A video antenna on a rubber-sheathed stem stands up beside the nose of a small quadcopter. This piece carries the left one.

Coordinates in mm: x right, y forward, z up, from the floor midway between the motors.
- It sits on the nose's left wall, whose outer face is x = −15. At (y, z) the wall offers an M2 thread at (26.5, 42) and a plain 2.2 hole at (43.6, 39.4).
- The stem is 3.4 thick. Its axis starts at (−14.8, 44.5, 46) and runs aft, 23.5 degrees outboard and rising 33.5 degrees. At its foot the antenna's lead turns inboard into the nose, through a notch where the wall's top edge drops to z = 43 from y = 40.5 to 47.6.
- The antenna is pushed in by hand and must stay in: 3 g, 58 long, often knocked.
- A damper's button in a 5.6 hole at (34.5, 41) must remain reachable.
- Neighbours: a finger grip below z = 35, and a hood tab ahead of a line from (47.8, 47) to (49.6, 41).
- Quantity: 5,000 a year; dry, 0 to 40 °C.

The stem should be gripped without a clamp, and knocks should bend the holder rather than break it. Unfilled nylon suits both, and the slanted channel is a shape for moulding.

The channel's bore is 3.15 mm, so it squeezes the rubber by 0.25 mm. A closed tube at this angle would need a long sliding core. Instead the bore is closed from the outside along two stretches and from the inside by a 6 mm bridge between them. A window faces the bridge, 0.5 mm longer at each end. Each mould half then reaches its share of the bore, and no slide is needed.

The base is a 1.7 mm plate on the wall. One screw holds it, and a 2 mm peg 17 mm away stops it turning when the antenna is knocked. The peg's end is chamfered to find its hole. A 5.6 mm hole leaves the damper's button open, with a raised ring round it in a panel sunk by 0.4 mm.

The model, in OpenSCAD:

```openscad
// Left antenna holder.

$fn = 96;
eps = 0.01;

LEAD_IN = 0.3;
M2_CLEAR = 2.2;
CAGE_OUT = 15;
TAB_OUT = 16.7;
MAST_FOOT = [14.8, 44.5, 46];
MAST_RISE = 33.5;
MAST_SPLAY = 23.5;
MAST_D = 3.4;
MOUNT_OUTLINE = [[48.2, 41.2], [45, 36.8], [27, 36.8], [23.3, 42], [25, 47.6], [45.6, 47.6]];
MOUNT_SCREW = [26.5, 42];
MOUNT_PEG = [43.6, 39.4];
PEG_D = 2;
PEG_L = 1.5;
MOUNT_PANEL = [[40.4, 36], [39, 45], [29.4, 45], [29.4, 36]];
MOUNT_PANEL_DEPTH = 0.4;
MOUNT_RING_D = 8.4;
CHANNEL_WALL = 1.1;
CHANNEL_L = 23;
BRIDGE = [10, 16];
MAST_GRIP = 0.25;
CHANNEL_LIP = 1;
WINDOW_PLAY = 0.5;  // the window is that much longer at each end than the bridge behind it
DAMPER = [34.5, 41];  // (y, z); the holder leaves its button open
BUTTON_D = 5.4;

MAST_WAY = [
    cos(MAST_RISE) * sin(MAST_SPLAY),
    -cos(MAST_RISE) * cos(MAST_SPLAY),
    sin(MAST_RISE)
];
CHANNEL_R = (MAST_D - MAST_GRIP) / 2;
CHANNEL_HALF = MAST_D / 2 + CHANNEL_WALL;

function box_points(x0, x1, y0, y1) = [[x0, y0], [x1, y0], [x1, y1], [x0, y1]];

// (along the mast, above it) as seen from the side.
function beside_mast(points) =
    let (run = norm([MAST_WAY[1], MAST_WAY[2]]))
    [for (p = points) [
        MAST_FOOT[1] + p[0] * MAST_WAY[1] + p[1] * MAST_WAY[2] / run,
        MAST_FOOT[2] + p[0] * MAST_WAY[2] - p[1] * MAST_WAY[1] / run
    ]];

// Extrudes an outline given as (y, z) from x0 to x1.
module side(x0, x1) {
    translate([x0, 0, 0])
        rotate([90, 0, 90])
            linear_extrude(x1 - x0)
                children();
}

// The upright slab between two distances outboard of the mast's axis.
module mast_slab(inner, outer) {
    translate([MAST_FOOT[0], MAST_FOOT[1], 30])
        rotate(MAST_SPLAY)
            translate([inner, -30, 0])
                cube([outer - inner, 42, 40]);
}

module channel_part(points, inner, outer) {
    intersection() {
        side(0, 30) polygon(beside_mast(points));
        mast_slab(inner, outer);
    }
}

// A channel for the mast, closed from outside and inside in turn.
module channel() {
    r = CHANNEL_R;
    half = CHANNEL_HALF;
    start = BRIDGE[0];
    end = BRIDGE[1];
    wall = [[-3, -half], [CHANNEL_L - 3, -half], [CHANNEL_L, half - 1], [CHANNEL_L - 1, half], [-1, half]];
    lip = [[-3, -half], [start + eps, -half], [start + eps, -r + eps], [-2.6, -r]];
    bevelled = [[-5, -5], [half - 3.4, -5], [half + 1.6, 0], [half - 3.4, 5], [-5, 5]];

    difference() {
        intersection() {
            union() {
                channel_part(wall, 0, half);
                channel_part(box_points(start, end, -half, half), -half, eps);
                channel_part(lip, -CHANNEL_LIP, eps);
            }
            translate(MAST_FOOT)
                rotate([90 - MAST_RISE, 0, MAST_SPLAY])
                    translate([0, 0, -6])
                        linear_extrude(CHANNEL_L + 10)
                            polygon(bevelled);
        }
        side(0, CAGE_OUT) polygon(box_points(0, 60, 30, 70));
    }
}

module mount_plate() {
    side(CAGE_OUT, TAB_OUT)
        offset(r = 0.6) offset(delta = -0.6)
            polygon(MOUNT_OUTLINE);
}

module mast_cutters() {
    r = CHANNEL_R;
    start = BRIDGE[0];
    end = BRIDGE[1];
    channel_part(box_points(-1, CHANNEL_L + 2, -r, r), -r, r);
    channel_part(box_points(-1, start, -r, r), -12, 0);
    channel_part(box_points(start - WINDOW_PLAY, end + WINDOW_PLAY, -r, r), 0, CHANNEL_HALF + 1);
}

module peg() {
    translate([CAGE_OUT - PEG_L, MOUNT_PEG[0], MOUNT_PEG[1]])
        rotate([90, 0, 90]) {
            cylinder(h = LEAD_IN, r1 = PEG_D / 2 - LEAD_IN, r2 = PEG_D / 2);
            translate([0, 0, LEAD_IN])
                cylinder(h = PEG_L - LEAD_IN + eps, d = PEG_D);
        }
}

module right_antenna_holder() {
    difference() {
        union() {
            channel();
            mount_plate();
        }
        mast_cutters();
        side(CAGE_OUT - eps, CAGE_OUT + 2) {
            translate(MOUNT_SCREW) circle(d = M2_CLEAR);
            translate(DAMPER) circle(d = BUTTON_D + 0.2);
        }
        // a sunk panel, with a ring left standing round the damper
        side(TAB_OUT - MOUNT_PANEL_DEPTH, TAB_OUT + eps)
            difference() {
                polygon(MOUNT_PANEL);
                translate(DAMPER) circle(d = MOUNT_RING_D);
            }
    }
    peg();
}

module left_antenna_holder() {
    mirror([1, 0, 0]) right_antenna_holder();
}

left_antenna_holder();
```
